Chain wheel for a track's drive axle. The upper sprocket has 13 teeth and turns at 100 rpm; we want 80 rpm here, within 2. The chain is size 530: pitch 15.875, roller 10.16, 9.53 between inner plates, plates 15 high. Measured outward from the track's middle, the chain runs at 114. A spacer ends at 95, and an end washer, 37 across, clamps at 132. The shaft is 30 mm, ends at 131.5 and has two opposite keys, 8 × 7 × 36, sunk 4. Bolt heads on the frame reach out to 99.3, no closer than 30 to the axis. It transmits 173 N m, and 242 for seconds, in both directions. The chain runs open to grit and rain. We need 200 a year.

Sixteen teeth give 100 × 13 / 16 = 81 rpm; fifteen or seventeen would miss the band. The pitch diameter is 81.4 mm, so the chain pulls 4.25 kN.

I turn the blank from C45 and mill the gaps to ISO 606: a seat of radius 5.2 for the 10.16 roller, with flanks of radius 25. The teeth are 8.7 wide for the 9.53 inside the chain, and the rim tapers toward its tip to lead the chain on. Grit wears teeth first, so they are induction hardened.

The hub is 47 across and fills 95 to 132, so the end washer clamps it against the spacer while the shaft stays 0.5 short. At that diameter it passes inside the bolt heads and under the chain's plates.

Two broached keyways share the torque: 11.5 kN at the shaft's surface on two flanks of 36 × 3 mm, with 0.75 for uneven sharing, is 71 MPa. It is blackened, which leaves the bore's fit alone.

The model, in build123d:

```python
"""Axle sprocket."""

from math import cos, pi, radians, sin
from build123d import *

LEAD_IN = 0.5
SHAFT_D = 30
HUB_BORE = 35
KEYS, KEY_ROOM = {SHAFT_D: (8, 7, 4), HUB_BORE: (10, 8, 5)}, 3.3  # DIN 6885 by shaft: width, height, sunk
CHAIN_PITCH = 15.875
CHAIN_U = 114
AXLE_TEETH = 16
TOOTH_WIDTH = 8.7
TOOTH_SEAT = 5.2
TOOTH_RISE = 4
SEAT_ANGLE, TOOTH_FLANK, FLANK_ANGLE = 130, 25, 16  # ISO 606 tooth gap: the seat's arc, the flank's radius, and its arc to beyond the tip
SPROCKET_HUB, SPROCKET_START_U, SPROCKET_END_U = 47, 95, 132
WAYS = (-1, 1)  # the keyways' sides of the bore: -Y, +Y


def pitch_radius(teeth):
    return CHAIN_PITCH / 2 / sin(pi / teeth)


def polar(r, angle, centre=(0, 0)):
    return (centre[0] + r * cos(angle), centre[1] + r * sin(angle))


def outline(corners, plane=Plane.XY):
    """A face through corners (x, y) or (x, y, radius)."""
    with BuildSketch(plane) as face:
        with BuildLine():
            Polyline(*[c[:2] for c in corners], close=True)
        make_face()
        for x, y, radius in (c for c in corners if len(c) == 3):
            fillet(face.vertices().sort_by_distance((x, y, 0))[0], radius)
    return face.sketch


def stepped(start, *steps, edge=LEAD_IN, bore=False, root=0):
    """A turned contour as points (r, z), from steps (diameter, up to z). Standing corners are chamfered; a slight rise is a ramp.
    root: the radius in each shoulder, whose point is then (r, z, radius)."""
    way, points, z = -1 if bore else 1, [], start
    for k, (d, end) in enumerate(steps):
        r, corners = d / 2, []
        for n, place, inward in ((k - 1, z, edge), (k + 1, end, -edge)):
            rise = way * (d - steps[n][0]) / 2 if 0 <= n < len(steps) else r
            if rise > 0:
                corners.append([(r - way * edge, place)] * (rise > edge) + [(r, place + inward)])
            else:
                corners.append([(r, place, root) if 0 < root < -rise else (r, place)])
        points += corners[0] + corners[1][::-1]
        z = end
    return points


def half_section(outside, inside=None):
    """The face that is revolved about Z to give a turned piece."""
    inside = inside or [(0, outside[0][1]), (0, outside[-1][1])]
    return outline(outside + inside[::-1], Plane.XZ)


def keyway(bore, z, way=1):
    """The section of a hub's keyway, on the +Y (way 1) or -Y side of its bore."""
    with BuildSketch(Plane.XY.offset(z)) as section:
        Rectangle(KEYS[bore][0], bore / 2 + KEY_ROOM, rotation=90 - 90 * way, align=(Align.CENTER, Align.MIN))
    return section.sketch


def sprocket_blank(teeth):
    """Hub, and a rim that tapers to lead the chain on."""
    tip, near, far = pitch_radius(teeth) + TOOTH_RISE, CHAIN_U - TOOTH_WIDTH / 2, CHAIN_U + TOOTH_WIDTH / 2
    rim = [(tip - 5, near), (tip, near + 1.2), (tip, far - 1.2), (tip - 5, far)]
    outside = stepped(SPROCKET_START_U, (SPROCKET_HUB, near), (2 * tip, far), (SPROCKET_HUB, SPROCKET_END_U))
    return outside[:3] + rim + outside[-3:], stepped(SPROCKET_START_U, (SHAFT_D, SPROCKET_END_U), bore=True)


def tooth_gap(teeth):
    """One ISO 606 gap, on +Y: the mouth of a flank, where that meets the seat, and the flank's centre."""
    roller, slant = (0, pitch_radius(teeth)), radians(SEAT_ANGLE / 2 - 90)
    centre = polar(TOOTH_SEAT + TOOTH_FLANK, slant, roller)
    return polar(TOOTH_FLANK, pi + slant - radians(FLANK_ANGLE), centre), polar(TOOTH_SEAT, slant, roller), centre


teeth = AXLE_TEETH

mouth, heel, _ = tooth_gap(teeth)
r = pitch_radius(teeth)
with BuildSketch() as gap:
    with BuildLine():
        RadiusArc(heel, mouth, TOOTH_FLANK)
        Line(mouth, (0, r + CHAIN_PITCH))
        mirror(about=Plane.YZ)
        ThreePointArc(heel, (0, r - TOOTH_SEAT), (-heel[0], heel[1]))
    make_face()
with BuildPart() as sprocket:
    revolve(half_section(*sprocket_blank(teeth)), Axis.Z)
    with BuildSketch(Plane.XY.offset(CHAIN_U)):
        with PolarLocations(0, teeth):
            add(gap.sketch)
    extrude(amount=TOOTH_WIDTH, both=True, mode=Mode.SUBTRACT)
    for way in WAYS:
        extrude(keyway(SHAFT_D, SPROCKET_START_U, way), SPROCKET_END_U - SPROCKET_START_U, mode=Mode.SUBTRACT)

result = sprocket.part
```
